This bracket carries one side of a 2 kg desktop unit in a 19-inch rack, and the same piece must serve left and right. Measure from the housing's front edge at mid-height: its flat side has M4 threads 24 and 42 mm back, 9 mm above and below; the post begins 115 mm outboard, with M5 or M6 screws 122.55 mm outboard, 15.875 mm above and below, and the panel ends at 131.3 mm. The front must be flush with the housing's, and the height with any finish at most 43.65 mm. It takes 10 N acting 80 mm back, with up to 1 mm of droop 160 mm back, and without a set a 100 N push on the housing, which cannot tilt. Dry indoor use; 4,000 a year, with no die.

The weight twists the 115 mm bridge and the push bends it, so the sheet's thickness decides. In 2.5 mm S235 the droop is 0.8 mm; 2 mm would give 1.6 mm. The push gives 100 × 60 / 31.4 = 191 MPa across the slots, below the 235 MPa yield.

One bend makes the L: 131.3 mm to the panel's end and 48 mm along the housing, which leaves 3.75 mm of metal behind the rear holes. The inside radius is 2.5 mm, one thickness.

The slots are 12 × 6.7 mm, to pass an M6 screw after coating and take up sideways error. Only 2.5 mm remains between slot and edge. A punch would bulge that strip, so the blank is laser-cut. The 4.5 mm holes clear M4.

Everything is symmetric about mid-height, so turning the piece over changes its hand. At 43.5 mm high it has room for 70 µm of powder on each edge. The free corners are rounded to 2.5 mm.

The part in OpenSCAD (millimetres):

```openscad
// Ear. Origin: the outside corner of the bend, at mid-height. One ear turned over serves the other side.

$fn = 96;

PANEL_W = 482.6;
PANEL_H = 43.5; // 1U: 43.65 at most with the coat
RACK_PITCH_X = 465.1;
RACK_PITCH_Z = 31.75;
RACK_SLOT_W = 6.7; // passes an M5 or M6 rack screw when coated
RACK_INSET = (PANEL_W - RACK_PITCH_X) / 2;
UNIT_W = 220; // the housing between the ears, up to 2 kg and 160 deep
EAR_T = 2.5;
EAR_BEND_R = 2.5;
EAR_LONG = (PANEL_W - UNIT_W) / 2;
EAR_SHORT = 48;
EAR_CORNER_R = 2.5;
EAR_SLOT_L = 12;
EAR_SLOT_X = EAR_LONG - RACK_INSET;
UNIT_HOLE_D = 4.5; // M4 clearance
UNIT_HOLE_PITCH = 18;
UNIT_HOLES_Y = 33; // middle of the four holes, behind the front face

eps = 0.01;

// Quarter arc around the centre of the bend
function bend_arc(r, from, to) = [
    for (i = [0 : $fn / 4])
        let (a = from + (to - from) * i / ($fn / 4))
        [EAR_BEND_R + EAR_T + r * cos(a), EAR_BEND_R + EAR_T + r * sin(a)]
];

module ear_profile() {
    polygon(concat(
        [[EAR_LONG, 0], [EAR_LONG, EAR_T]],
        bend_arc(EAR_BEND_R, 270, 180),
        [[EAR_T, EAR_SHORT], [0, EAR_SHORT]],
        bend_arc(EAR_BEND_R + EAR_T, 180, 270)
    ));
}

// Waste outside a rounded corner, with the sharp corner at the origin
module corner_waste() {
    linear_extrude(EAR_T + 2 * eps, center = true)
        translate([-EAR_CORNER_R, -EAR_CORNER_R])
            difference() {
                square(EAR_CORNER_R + eps);
                circle(r = EAR_CORNER_R);
            }
}

module ear() {
    difference() {
        linear_extrude(PANEL_H, center = true)
            ear_profile();

        for (side = [0, 1])
            mirror([0, 0, side]) {
                translate([EAR_LONG, EAR_T / 2, PANEL_H / 2])
                    rotate([90, 0, 0])
                        corner_waste();
                translate([EAR_T / 2, EAR_SHORT, PANEL_H / 2])
                    rotate([90, 0, 90])
                        corner_waste();
            }
    }
}

module rack_slots() {
    for (z = [-1, 1] * RACK_PITCH_Z / 2)
        translate([EAR_SLOT_X, EAR_T / 2, z])
            rotate([90, 0, 0])
                linear_extrude(EAR_T + 2 * eps, center = true)
                    hull()
                        for (x = [-1, 1] * (EAR_SLOT_L - RACK_SLOT_W) / 2)
                            translate([x, 0])
                                circle(d = RACK_SLOT_W);
}

module unit_holes() {
    for (y = [-1, 1] * UNIT_HOLE_PITCH / 2, z = [-1, 1] * UNIT_HOLE_PITCH / 2)
        translate([-eps, UNIT_HOLES_Y + y, z])
            rotate([0, 90, 0])
                cylinder(d = UNIT_HOLE_D, h = EAR_T + 2 * eps);
}

difference() {
    ear();

    // Rack slots
    rack_slots();

    // Holes for the unit's screws
    unit_holes();
}
```
